- Two inductive sensors must report whether a lifting deck is up or down. Each looks at the edge of a 21 mm steel washer on the tip of a 16 mm steel deck pin. The washer is 4 mm thick, and stands at heights 39 to 43 with the deck down and 74 to 78 with the deck up. This part holds both.
- The pin's axis stands 16 mm from the inner face of a steel side plate, which can be tapped.
- Sensors: 8 x 8 x 40, sensing at one end, range 3 mm, each with two holes for M3 screws 20 apart.
- They must lie level with the pin's axis, their ends 1.5 mm from the washer, at heights 43 and 74 above the vehicle's running face.
- Another block, of steel, begins at height 80, directly above, and reaches out past the sensors' sensing ends.
- No load beyond the sensors' own weight and the vehicle's jolts.
- 120 a year.

A sensor 8 mm thick has to be centred 16 mm from the plate, so 12 mm of packing belongs behind it. One block behind both sensors keeps them in line and saves a second part.

It is 40 mm long like the sensors and 41 mm high, from 38 to 79, which leaves 1 mm under the neighbour above. The holes lie 5 mm from its lower and upper edges.

Four plain holes of 3.4 mm let long M3 screws pass through sensor and block into the side plate, so the block needs no threads of its own.

It carries only grams, so material is a matter of easy work: 6061 aluminium bar, sawn to length, drilled in a jig and tumbled. It needs no coating indoors. The sensing distance depends on the plate's threads and the screws' play in the sensors' holes; the block's own holes only let the screws through.

1.5 mm is half the sensors' range, but that range holds for a flat steel plate some 9 mm square. The washer shows a round edge 4 mm high, which covers only half the height of a sensor's end, so the true range is shorter and the room for error is not proven. Try both sensors on the first vehicle before more plates are tapped: each must see the washer, and the upper one must go off with the deck down, in spite of the steel 2 mm above it and of the pin itself, which then stands 4 mm from its end. If a sensor misses the washer, a turned washer of 22 mm takes its place: that cuts the gap to 1 mm, brings the pin no nearer and spares the tapped plate. If the upper sensor stays on, the block above it loses 3 mm of its underside over the sensor. After either change both are tried again.

The part in FreeCAD (millimetres):

```python
"""Lift sensor block. Brings both lift sensors in line with the deck pin; from the foot of its back."""

import FreeCAD as App
import Part
from FreeCAD import Vector

PIN_X = 135
PIN_WASHER = (21, 8.4, 4)
SWITCH_ZS, SWITCH_SIZE, SWITCH_SCREWS, SWITCH_GAP = (43, 74), (40, 8, 8), 20, 1.5  # each faces the washer of a deck pin
SWITCH_BLOCK, SWITCH_BLOCK_Z = (40, 12, 41), 38
SWITCH_X = PIN_X + PIN_WASHER[0] / 2 + SWITCH_GAP + SWITCH_SIZE[0] / 2
CLEAR = {3: 3.4, 4: 4.5, 5: 5.5, 6: 6.6, 8: 9, 10: 11, 12: 13.5, 14: 15.5, 16: 17.5}
SIDES = (-1, 1)

SWITCH_HOLES = [(SWITCH_X + s * SWITCH_SCREWS / 2, z) for z in SWITCH_ZS for s in SIDES]

length, depth, height = SWITCH_BLOCK
block = Part.makeBox(length, depth, height, Vector(-length / 2, -depth, 0))
for x, z in SWITCH_HOLES:
    start = Vector(x - SWITCH_X, -depth, z - SWITCH_BLOCK_Z)
    block = block.cut(Part.makeCylinder(CLEAR[3] / 2, depth, start, Vector(0, 1, 0)))

result = block
Part.show(result)
```
